Design the body of an adjustable spring plunger; 200 a year. It screws into an aluminium bracket 12 mm thick by M12 × 1 and is locked by an M16 × 2 thin nut, 8 mm high, at 30 N m.

From the bracket's front face, a moving crest passes 13 mm behind. The plunger's tip should reach 15.3 mm behind as set and never beyond 15.8 mm; the body must stay 1.5 mm off the crest whatever the fitter does.

Inside go:
- a plunger, 7.44 mm diameter, with a collar 8.8 × 1.5 mm whose front is 18.1 mm from the tip;
- a spring, 8.6 mm outside, 18 mm long as fitted, up to 86 N;
- an M10 × 1 end plug, 8 mm long, with a 90° head 12 mm across.

The outer end may take a 150 N knock. There is coolant mist, and adjustment is by spanner.

A shoulder answers the "whatever the fitter does" line. The M16 part ends 29.8 mm from the outer end in a 14 mm face that meets the bracket, with the inner end then 1.8 mm off the crest.

The length adds up from the contents: 8 mm plug, 18 mm spring, 1.5 mm collar and 13.5 mm of guide make 41 mm. A step from 9 to 7.5 mm bore stops the collar.

The neck behind the shoulder, 10.6 mm outside, is the weak section. The nut's 9.4 kN gives 213 MPa and the knock 54 MPa more, so I use 42CrMo4. It is turned from bar, the spigot in a second chucking, and nickel plated, which also lines the guide.

The M16 thread runs to the outer end so the nut can come off. Two flats, 13 mm across, lie below the thread's 13.8 mm root and so clean up fully.

The model, in FreeCAD:

```python
"""Sleeve. Longer than a catalogue M16 spring plunger, with spanner flats outside and a stop shoulder before its spigot.

Z runs from the outer end toward the crest; as set, the bracket's front face is at Z = 30.3.
"""

from math import radians, tan
import FreeCAD as App
import Part
from FreeCAD import Vector

LEAD_IN = 0.3  # chamfer where a piece enters
SLEEVE_D, SLEEVE_PITCH, SLEEVE_CHAMFER = 16, 2, 1.25  # M16
THREAD_DEPTH, THREAD_ROOT, THREAD_ANGLE = 0.55, 0.25, 60  # ISO 68-1 profile: depth and root in pitches
SLEEVE_OUT = 30.3  # as set: half a turn back from its stop
SLEEVE_L = 41  # at the stop its inner end stays 1.8 clear of the moving crest
SPIGOT_D = 12
SPIGOT_CHAMFER = 0.8
SPIGOT_RELIEF_D, SPIGOT_RELIEF_W = 10.6, 1.5  # the nut draws this neck with 210 MPa
SHOULDER_D = 14  # the end of the M16, inside the nut, is the stop: it meets the bracket's front face
SET_IN = 0.5
FLATS_L = 8
FLATS_AF = 13
CAP_D = 12
CAP_L = 8
CAP_THREAD = 10
CAP_TAPPED = 10
CHAMBER_D = 9
GUIDE_D = 7.5
SPRING_FITTED = 18
COLLAR_L = 1.5
CAP_HEAD = (CAP_D - CAP_THREAD) / 2
SHOULDER_Z = SLEEVE_OUT - SET_IN
STEP_Z = CAP_L + SPRING_FITTED + COLLAR_L


def profile(*points):
    """A closed wire through (x, z) points on the XZ plane."""
    corners = [Vector(x, 0, z) for x, z in points]
    return Part.makePolygon(corners + corners[:1])


def thread_turn(d, pitch):
    """One turn of the groove of a coarse thread."""
    root, out, flat = d / 2 - THREAD_DEPTH * pitch, d / 2 + 0.05 * pitch, THREAD_ROOT * pitch / 2
    half = flat + (out - root) * tan(radians(THREAD_ANGLE / 2))
    path = Part.Wire(Part.makeHelix(pitch, pitch, root))
    section = profile((root, -flat), (out, -half), (out, half), (root, flat))
    return path.makePipeShell([section], True, True)


r, c, groove = SLEEVE_D / 2, SLEEVE_CHAMFER, thread_turn(SLEEVE_D, SLEEVE_PITCH)
spigot, neck, neck_to = SPIGOT_D / 2, SPIGOT_RELIEF_D / 2, SHOULDER_Z + SPIGOT_RELIEF_W
outline = profile(
    (CAP_D / 2, 0), (r - c, 0), (r, c), (r, SHOULDER_Z - r + SHOULDER_D / 2), (SHOULDER_D / 2, SHOULDER_Z),
    (neck, SHOULDER_Z), (neck, neck_to), (spigot, neck_to),
    (spigot, SLEEVE_L - SPIGOT_CHAMFER), (spigot - SPIGOT_CHAMFER, SLEEVE_L),
    (GUIDE_D / 2 + LEAD_IN, SLEEVE_L), (GUIDE_D / 2, SLEEVE_L - LEAD_IN), (GUIDE_D / 2, STEP_Z),
    (CHAMBER_D / 2, STEP_Z), (CHAMBER_D / 2, CAP_TAPPED), (CAP_THREAD / 2, CAP_TAPPED),
    (CAP_THREAD / 2, CAP_HEAD))
sleeve = Part.Face(outline).revolve(Vector(0, 0, 0), Vector(0, 0, 1), 360)
for k in range(-1, round(SHOULDER_Z / SLEEVE_PITCH) + 1):
    sleeve = sleeve.cut(groove.translated(Vector(0, 0, k * SLEEVE_PITCH)))
for x in (FLATS_AF / 2, -FLATS_AF / 2 - r):
    sleeve = sleeve.cut(Part.makeBox(r, SLEEVE_D, FLATS_L, Vector(x, -SLEEVE_D / 2, 0)))

result = sleeve
Part.show(result)
```
